The waveguide of a microwave oven is a steel box, open at the top, fixed to the outside of the cavity's wall, and this part closes it and carries the 0.75 kg magnetron. Taking the wall's outer face and the guide's centreline as datum, the box is 84.4 mm long and 86 mm wide inside, with level flanges 15 mm wide along both sides and 12 mm wide at the far end. The magnetron's antenna, 14 mm thick, passes down into the box 61.4 mm from the wall on the centreline; its M4 fixing holes lie 46.4 mm from the wall and 51 mm to one side, and 76.4 mm from the wall and 51 mm to the other. An RF gasket round the antenna is pressed between the magnetron and this part. An air duct begins 11 mm above the flanges. Waves must not escape at the joints, and 200,000 are made a year.

This is a flat cover with one bend, so it suits a progressive die. I make it of 0.6 mm DC01, spot welded to the box and the wall, and painted, except under the magnetron's gasket.

The plate is 116 mm wide and reaches 96.4 mm from the wall, which covers the box's flanges to their edges and leaves metal to weld on three sides. On the fourth, a flange turns up against the cavity's wall. It stands 9.6 mm above the box's flanges, below the duct.

A 22 mm hole leaves 4 mm all round the antenna. The gasket closes this gap to the waves, but only if it touches bare metal, so the top must be masked from the paint in a circle of 44 mm round the hole's centre. The two 4.6 mm screw holes lie over the box's side flanges, so each magnetron screw clamps two sheets, 1.2 mm together, and the thin lid isn't left to hold the magnetron alone.

CAD program (OpenSCAD, mm):

```openscad
// Waveguide lid.
//
// z points up. The outer face of the cavity's wall is at x = 147.6, the guide's centreline
// at y = 165, and the top of the box's flanges at z = 146.

$fn = 96;

THIN = 0.6;
LAP = 12;
CAVITY_W = 294;
WALL_X = CAVITY_W / 2;
BAY_X = WALL_X + THIN;
GUIDE_Y = 165;
GUIDE_W = 86;
GUIDE_END = 232;
GUIDE_TOP = 146;
GUIDE_LAP = 15;
TUBE_X = 209;
TUBE_Z = GUIDE_TOP + THIN;
TUBE_SCREWS = [for (side = [-1, 1]) [TUBE_X + side * 15, GUIDE_Y + side * 51]];
CLEAR = 4.6;

width = GUIDE_W + 2 * GUIDE_LAP;
eps = 0.01;

function arc(centre, r, from, to, steps = $fn / 4) = [
    for (i = [0 : steps])
        let (a = from + (to - from) * i / steps)
        centre + r * [cos(a), sin(a)]
];

module profile() {
    // inside radius is one thickness
    bend = [BAY_X + 2 * THIN, GUIDE_TOP + 2 * THIN];
    polygon(concat(
        [[BAY_X, TUBE_Z + 9]],
        arc(bend, 2 * THIN, 180, 270),
        [
            [GUIDE_END + LAP, GUIDE_TOP],
            [GUIDE_END + LAP, TUBE_Z]
        ],
        arc(bend, THIN, 270, 180),
        [[BAY_X + THIN, TUBE_Z + 9]]
    ));
}

module hole(d) {
    translate([0, 0, GUIDE_TOP - eps])
        cylinder(d = d, h = THIN + 2 * eps);
}

module lid() {
    difference() {
        translate([0, GUIDE_Y + width / 2, 0])
            rotate([90, 0, 0])
                linear_extrude(width)
                    profile();

        translate([TUBE_X, GUIDE_Y])
            hole(22);
        for (p = TUBE_SCREWS)
            translate(p)
                hole(CLEAR);
    }
}

lid();
```
